- Lower half of a clamp that holds a motor pod on a drone's carbon arm tube, 42 mm across. Two clamps stand 66 mm apart on each tube.
- Datum: the tube's axis. The upper half starts 0.75 mm above it.
- Two M5 screws, 28 mm to either side, pass from below into the pod's mount.
- The tube has a 4.2 mm hole in its underside, for an M4 screw that fixes the pod's angle.
- Load: the rotor lifts with 550 N, 82 mm beyond the middle of the two clamps. The outer one therefore pulls up on the tube with 550 x 115 / 66 = 960 N.
- The tube must not be crushed at an edge.
- 800 a year.

Lift hangs on this half: the screws pull its ears up, and the tube bears on the bottom of the ring. That bottom is also where the M4 thread goes, so it is the weakest place: 4.5 mm thick and, less the hole, 10 mm wide. If the tube pressed only there, 480 N per screw at 28 mm would give 13.4 N m over the 33 mm³ that the bore's chamfers leave, or about 405 MPa. 6061 would yield; 7075-T6 holds with about a fifth to spare. The screws' own tension adds to this, so their torque is to be set by test.

The ring is 5 mm thick elsewhere and 14 mm long. The ears are 16.5 mm deep, with 3.5 mm fillets into the ring. They stop 0.75 mm short of the axis, which leaves 1.5 mm between the halves, so the screws clamp the tube and not each other.

Sharp edges on the bore would bite into the carbon tube. They therefore have a 0.5 mm chamfer, at both ends of the bore and along the gap, and 13 mm of the ring's length bears on the tube. The upper half presses on the tube too, so its designer is asked for the same 0.5 mm chamfers.

A flat under the ring seats the M4 screw's head. The profile is cut from plate in one set-up, in which a double-sided chamfer cutter also reaches both ends of the bore. Then the part is drilled.

The model, in CadQuery:

```python
"""Clamp cap. The tube's axis is z, and +y is up."""

import cadquery as cq

TUBE_D = 42
CLAMP_T = 14
CLAMP_W = 67
CLAMP_BOLT_Y = 28
CLAMP_GAP = 0.75
CAP_EAR = 17.2
CAP_WALL = 5
CAP_FLAT = 25.5
CAP_EDGE = 0.5  # chamfer of the bore's edges, which would bite into the tube
CLEAR = {3: 3.4, 4: 4.5, 5: 5.5, 6: 6.6, 8: 9, 10: 11}


def both(*spots):
    return [(s * x, y) for x, y in spots for s in (1, -1)]


def lead_in(d, z, into, size=0.5):
    """Chamfers the mouth of a hole that runs from z toward into (1 or -1)."""
    return cq.Solid.makeCone(d / 2 + size, d / 2, size, cq.Vector(0, 0, z), cq.Vector(0, 0, into))


CLAMP_BOLTS = both((CLAMP_BOLT_Y, 0))


def make_clamp_cap():
    ears = (
        cq.Workplane("XY")
        .center(0, -(CAP_EAR + CLAMP_GAP) / 2)
        .rect(CLAMP_W, CAP_EAR - CLAMP_GAP)
        .extrude(CLAMP_T / 2, both=True)
        .edges("|Z")
        .fillet(1.5)
    )
    above = cq.Workplane("XY").box(2 * CLAMP_W, TUBE_D, 2 * CLAMP_T).translate((0, TUBE_D / 2 - CLAMP_GAP, 0))
    cap = (
        cq.Workplane("XY")
        .circle(TUBE_D / 2 + CAP_WALL)
        .extrude(CLAMP_T / 2, both=True)
        .union(ears)
        .cut(above)
    )
    # the inside corners, where the ears meet the round wall
    cap = cap.edges("|Z").filter(lambda e: abs(e.Center().x) < TUBE_D / 2).fillet(3.5)

    cap = cap.cut(cq.Workplane("XY").circle(TUBE_D / 2).extrude(CLAMP_T, both=True))
    edge = TUBE_D / 2 + CAP_EDGE  # the chamfers along the gap end here
    gap = (
        cq.Workplane("XY")
        .polyline([
            (2 - edge, -CLAMP_GAP - 2),
            (edge - 2, -CLAMP_GAP - 2),
            (edge + CLAMP_GAP, 0),
            (-edge - CLAMP_GAP, 0),
        ])
        .close()
        .extrude(CLAMP_T, both=True)
    )
    cap = cap.cut(gap)
    cap = cap.cut(cq.Workplane("XY").box(CLAMP_W, 10, 2 * CLAMP_T).translate((0, -CAP_FLAT - 5, 0)))

    for end in (1, -1):
        cap = cap.cut(cq.Workplane(obj=lead_in(TUBE_D, end * CLAMP_T / 2, -end, size=CAP_EDGE)))

    bolts = cq.Workplane("XZ").pushPoints(CLAMP_BOLTS).circle(CLEAR[5] / 2).extrude(CAP_EAR)
    # a screw reaches into the tube, and clocks the pod
    screw = cq.Workplane("XZ").workplane(offset=CAP_EAR).circle(4 / 2).extrude(CAP_FLAT - CAP_EAR)
    return cap.cut(bolts).cut(screw)


result = make_clamp_cap()
```
